Two small solenoid valves in a glove's pump unit lie loose in their cradles under a plastic bar. A soft piece between each coil and the bar should keep the valve from rattling.

- Gap from coil top to the bar's underside: 2 mm, nominal.
- Coil top: 15 x 20 mm, flat, warm in use.
- Bar: 14 mm wide across the coil's length, flat underside. One coil's centre is 7.5 mm from the bar's end; the other's is 12 mm from a 3.3 mm screw hole.
- The piece must stay on the bar while the bar is turned over and lowered.
- It carries only the valve's 16 g and table knocks.
- 40,000 a year.

The gap varies with two plastic parts and a bought coil, so the piece has to spring. Foam 3 mm thick in a 2 mm gap is squeezed by a third. It still presses if the gap grows by a few tenths, and does not lift the bar if the gap shrinks.

Self-adhesive foam sheet stays on the bar during assembly and needs no pocket or pin there. It is cut on a steel-rule die.

A 12 mm square leaves 1 mm on each side of the 14 mm bar and 1.5 mm to its end, which is enough for placing by hand. It stays over 4 mm clear of the screw hole. Being square, it has no wrong way round. The corners are rounded to 1 mm.

The part in FreeCAD (millimetres):

```python
"""Coil pad."""

import FreeCAD as App
import Part
from FreeCAD import Vector

PAD_W = 12
PAD_T = 3
PAD_R = 1

pad = Part.makeBox(PAD_W, PAD_W, PAD_T, Vector(-PAD_W / 2, -PAD_W / 2, -PAD_T / 2))
corners = [e for e in pad.Edges if abs(e.BoundBox.ZLength - PAD_T) < 0.01]
pad = pad.makeFillet(PAD_R, corners)

result = pad
Part.show(result)
```
